Four rollers of a small conveyor each turn on two ball bearings over a fixed axle. The axle is pushed in last, blind, and has to find the second bearing. Design the loose piece between the bearings that leads it there.

- Roller: 16 mm bore, with bearing shoulders 14 mm apart.
- Bearings: inner ring 10 bore and 12.9 outside; outer ring 13.4 inside. The outer rings turn, the inner ones stand still.
- Axle: 9.98 mm, with 0.3 mm chamfers.
- The piece must not touch the outer rings, nor force the bearings off their shoulders.
- It carries no working load. The rollers have end float.
- 240 a year.

Before the axle arrives, this piece lies on the bottom of the roller's bore. I make it 15 mm across, so that it drops only 0.5 mm off centre. Its bore is 10.5 mm, with 0.5 mm chamfers that open it to 11.5 mm. Even when it has dropped, the upper edge of that mouth is 5.25 mm from the axis, outside the axle's 4.99, so the axle lifts the spacer instead of butting against it.

An end face of 15 mm would rub on the turning outer ring. A 1.1 mm chamfer brings it down to 12.8 mm, just inside the inner ring's 12.9.

The length is 13.9 mm, 0.1 under the distance between the shoulders, so that it can't hold a bearing off its seat.

With no load to carry, it is 6061 bar, drilled, chamfered and parted off on the lathe.

The model, in OpenSCAD:

```openscad
// Bearing spacer. It nearly fills the roller's bore, and leads the axle from one bearing to the other; its ends touch the inner rings only.

$fn = 96;

EDGE = 0.5;  // lead-in chamfers
PULLEY_W = 24;
BEARING_W = 5;

// between the inner rings
SLEEVE_D = 15;
SLEEVE_BORE = 10.5;
SLEEVE_L = PULLEY_W - 2 * BEARING_W - 0.1;
SLEEVE_RELIEF = 1.1;

end = SLEEVE_L / 2;

// A round piece, from the (diameter, z) corners of half its section.
module turned(points) {
    rotate_extrude()
        polygon([for (p = points) [p[0] / 2, p[1]]]);
}

function mirrored(half) = concat(
    half,
    [for (i = [len(half) - 1 : -1 : 0]) [half[i][0], -half[i][1]]]
);

module spacer() {
    turned(mirrored([
        [SLEEVE_BORE, end - EDGE],
        [SLEEVE_BORE + 2 * EDGE, end],
        [SLEEVE_D - 2 * SLEEVE_RELIEF, end],
        [SLEEVE_D, end - SLEEVE_RELIEF]
    ]));
}

spacer();
```
